The shaft of a 400 W servo motor joins coupling, rotor and encoder. z = 0 is the mounting face; the drive end is at z = −30.
- Coupling: 14 h6 to at least z = −5; key 5 × 5 × 20 centred at −17.5; M5 end thread.
- Lip seal for 15 mm: z = −3 to 2.
- Front bearing, 15 mm bore: z = 4 to 13, fixed both ways, put on from the drive end with a 1 mm retaining ring.
- Rotor core and balance rings, 16 mm bore: z = 21.9 to 65.5, pressed on from the tail.
- Rear bearing, 12 mm bore: z = 72 to 80.
- Encoder hub: 1:10 taper, 7.5 mm at z = 86.5, 11 mm engaged at most, drawn on by an M3 screw that reaches 3.7 mm in.
- Loads: 196 N across at the key, 68 N along, 3.82 N·m.
- 60,000 a year.

Parts come on from both ends, so the diameters step down both ways from an 18.5 mm collar between front bearing and rotor. The collar's front face stops the bearing and its rear face stops the rotor.

Bending at the front bearing is 196 × 26 = 5.1 N·m, or 15 MPa at 15 mm. The retaining ring's groove sees about the same, and even tripled by its sharp corners that stays under 50 MPa. Stiffness and fits set the sizes, so plain C45 is strong enough. But the seal's lips need a track of at least 45 HRC, and soft C45 has under 25: they would wear a groove in it and leak. So the journal is induction hardened from z = −3.5 to 2, to at least 45 HRC, before it is ground. The shaft is turned from bar, milled for the key, and ground between centres at journals and taper so that they share one axis. The sharp edge of a plain threaded hole would not hold that axis true, so each hole opens in a 60° centre: 7 mm wide and 1.7 mm deep at the drive end, 4 mm wide and 0.9 mm deep at the tail. That leaves the hub's screw 3.7 − 0.9 = 2.8 mm of thread.

The 15 mm journal starts at z = −4.5 and serves both seal and bearing. A groove at z = 2.9 to 4 takes the retaining ring. The rotor's seat is 16.04 mm, a press fit that carries the torque.

Peak torque puts 3.82/0.007 = 546 N on the key. Over 15 mm of straight flank, 2.5 mm deep, that is 15 MPa. The tail ends at z = 96.5 with an M3 thread 6 mm deep. Short cones lead every fit on.

The part in CadQuery (millimetres):

```python
"""Shaft."""

import cadquery as cq

PRESS = 0.04
SEAT_FIT = 0.02
M3 = 3
FRONT_BEARING = (15, 20.4, 32, 9)              # 6002: bore, inner ring, outside, width
FRONT_BEARING_Z = 4
REAR_BEARING = (12, 17.1, 28, 8)               # 6001
REAR_BEARING_Z = 72
SHEETS = 116
SHEET_T = 0.35
STACK_Z, STACK_L = 23.4, SHEETS * SHEET_T
STACK_END = STACK_Z + STACK_L
SHAFT_D, SHAFT_OUT, SHAFT_STEP = 14, 30, -4.5  # h6; a hub on the shoulder runs 1.5 clear of the motor's front, which stands out to z = -3
KEY_W = 5
KEY_L = 20
KEY_DEPTH = 3
KEY_Z = -17.5
KEYWAY_W = KEY_W - SEAT_FIT                    # P9
SHAFT_LEAD = (0.25, 0.7)                       # 20 degree lead cones
END_THREAD, END_DEPTH = 5, 12
CENTRES = (7, 4)                               # 60 degree centres for grinding: width at the drive end and at the tail
SHAFT_RING = (14.3, 1.1, 1)                    # DIN 471 15: groove, its width, ring
COLLAR_D, CORE_SEAT, BACK_D, NECK_D = 18.5, 16, 15, 9
JOURNAL_FIT = 0.005                            # k5; the seal's track, z = -3.5 to 2, is induction hardened to at least 45 HRC before grinding
TAPER_D, TAPER_Z, SHAFT_END, TAPER, TAIL_DEPTH = 7.5, 86.5, 96.5, 0.1, 2 * M3  # 1:10
BALANCE_T = 1.52

BORE_RING_Z = FRONT_BEARING_Z + FRONT_BEARING[3]


def taper_r(z):
    return (TAPER_D - (z - TAPER_Z) * TAPER) / 2


COLLAR_END, SEAT_END, NECK_Z = STACK_Z - BALANCE_T, STACK_END + BALANCE_T + 1, (REAR_BEARING_Z + REAR_BEARING[3] + 0.6, TAPER_Z - 1)
SHAFT_STEPS = [(SHAFT_D - 0.01, -SHAFT_OUT, SHAFT_STEP), (FRONT_BEARING[0] + JOURNAL_FIT, SHAFT_STEP, BORE_RING_Z), (COLLAR_D, BORE_RING_Z, COLLAR_END), (CORE_SEAT + PRESS, COLLAR_END, SEAT_END),
               (BACK_D, SEAT_END, REAR_BEARING_Z), (REAR_BEARING[0] + JOURNAL_FIT, REAR_BEARING_Z, NECK_Z[0]), (NECK_D, *NECK_Z)]  # diameter, from, to


def shaft_contour():
    """From the drive end to the tail; each step has a lead cone on the side from which parts come on."""
    points = []
    for k, (d, start, end) in enumerate(SHAFT_STEPS):
        r = d / 2
        points += [(r - SHAFT_LEAD[0], start), (r, start + SHAFT_LEAD[1])] if k <= 2 else [(r, start)]
        points += [(r, end - SHAFT_LEAD[1]), (r - SHAFT_LEAD[0], end)] if k >= 2 else [(r, end)]
    return points + [(taper_r(NECK_Z[1]), NECK_Z[1]), (taper_r(SHAFT_END - SHAFT_LEAD[1]), SHAFT_END - SHAFT_LEAD[1]), (taper_r(SHAFT_END) - SHAFT_LEAD[0], SHAFT_END)]


drive, tail = (d / 2 for d in CENTRES)         # each centre is drawn to its point, which the threaded hole then takes away
shaft = (
    cq.Workplane("XZ")
    .polyline([(0, drive * 3 ** 0.5 - SHAFT_OUT), (drive, -SHAFT_OUT), *shaft_contour(), (tail, SHAFT_END), (0, SHAFT_END - tail * 3 ** 0.5)])
    .close()
    .revolve(360, (0, 0), (0, 1))
)

groove, width, _ = SHAFT_RING
ring_groove = (
    cq.Workplane("XY", origin=(0, 0, FRONT_BEARING_Z - width))
    .circle(COLLAR_D)
    .circle(groove / 2)
    .extrude(width)
)
keyway = (
    cq.Workplane("YZ", origin=(SHAFT_D / 2 - KEY_DEPTH, 0, KEY_Z))
    .slot2D(KEY_L, KEYWAY_W, 90)
    .extrude(KEY_W)
)
end_hole = cq.Workplane("XY", origin=(0, 0, -SHAFT_OUT)).circle(END_THREAD / 2).extrude(END_DEPTH)
tail_hole = cq.Workplane("XY", origin=(0, 0, SHAFT_END)).circle(M3 / 2).extrude(-TAIL_DEPTH)

result = shaft.cut(ring_groove).cut(keyway).cut(end_hole).cut(tail_hole)
```
